Here is the link between a lifting cylinder and the suction beam that it carries. Measure from the piston's axis, with the beam to the left.

The beam's end face, 60 mm wide, is 21 mm left of the axis, and its top is level with the underside of the cylinder's plate. That plate is 30 × 80 mm, the long side across the beam, with four M5 threads at 9 mm left and right by 14 mm front and back, and two 4 mm pin holes 22 mm front and back. A sensor looks down on a spot 12 mm across, 39 mm right and 20 mm back, and needs steel under it. A switch on the beam's end fills the space from 15 mm below the beam's top.

Worst load: 60 N upward on the beam, 206 mm left. The beam must come back to the same place after a repair. Make 200 a year.

Height is short: screw heads and plate together have to stay within 15 mm. An 8 mm plate with 5 mm heads takes 13.

At the first row of screws the moment is 60 N × 197 mm = 11.8 N m. The 60 mm width less two 5.5 holes leaves a section modulus of 523 mm³, so 23 MPa. S235 is ample, and it welds to the beam's end.

The plate runs on to 53 mm right of the axis, so that its end is the sensor's target, with 8 mm to spare beyond the spot. The end corners are rounded to 6 mm.

The outline is laser-cut, but the screw and pin holes wait until the beam is welded on; drilled and reamed then, they are true to the beam even if the weld has pulled the plate sideways. They don't cure a tilt at the weld, and 1° of it is 3.2 mm at 206 mm, which is 185 mm beyond the weld; so the plate is first pressed straight, its top in line with the beam's. Two 4 mm pins 44 mm apart bring it back to its place. The seat stays free of powder coat.

The part in CadQuery (millimetres):

```python
"""Beam tongue. Dowelled and screwed from below to the pick cylinder's plate; its end is the upper sensor's flag. The origin is under the piston."""

import cadquery as cq

CLEAR = {3: 3.4, 4: 4.5, 5: 5.5, 6: 6.6, 8: 9, 12: 13}  # clearance holes
PICK_X = 719
BEAM_X = 500
BEAM_LENGTH = 190
BEAM_W = 60
BEAM_END = BEAM_X + BEAM_LENGTH
TONGUE_T, TONGUE_END, TONGUE_SCREWS, DOWEL, DOWEL_YS = 8, 772, [(x, y) for x in (-9, 9) for y in (-14, 14)], (4, 12), (-22, 22)

result = (
    cq.Workplane("XY", origin=(BEAM_END + TONGUE_T - PICK_X, 0, 0))
    .box(TONGUE_END - BEAM_END - TONGUE_T, BEAM_W, TONGUE_T, centered=(False, True, False))
    .edges("|Z and >X")
    .fillet(6)
    .cut(cq.Workplane("XY").pushPoints(TONGUE_SCREWS).circle(CLEAR[5] / 2).extrude(TONGUE_T))
    .cut(cq.Workplane("XY").pushPoints([(0, y) for y in DOWEL_YS]).circle(DOWEL[0] / 2).extrude(TONGUE_T))
)
```
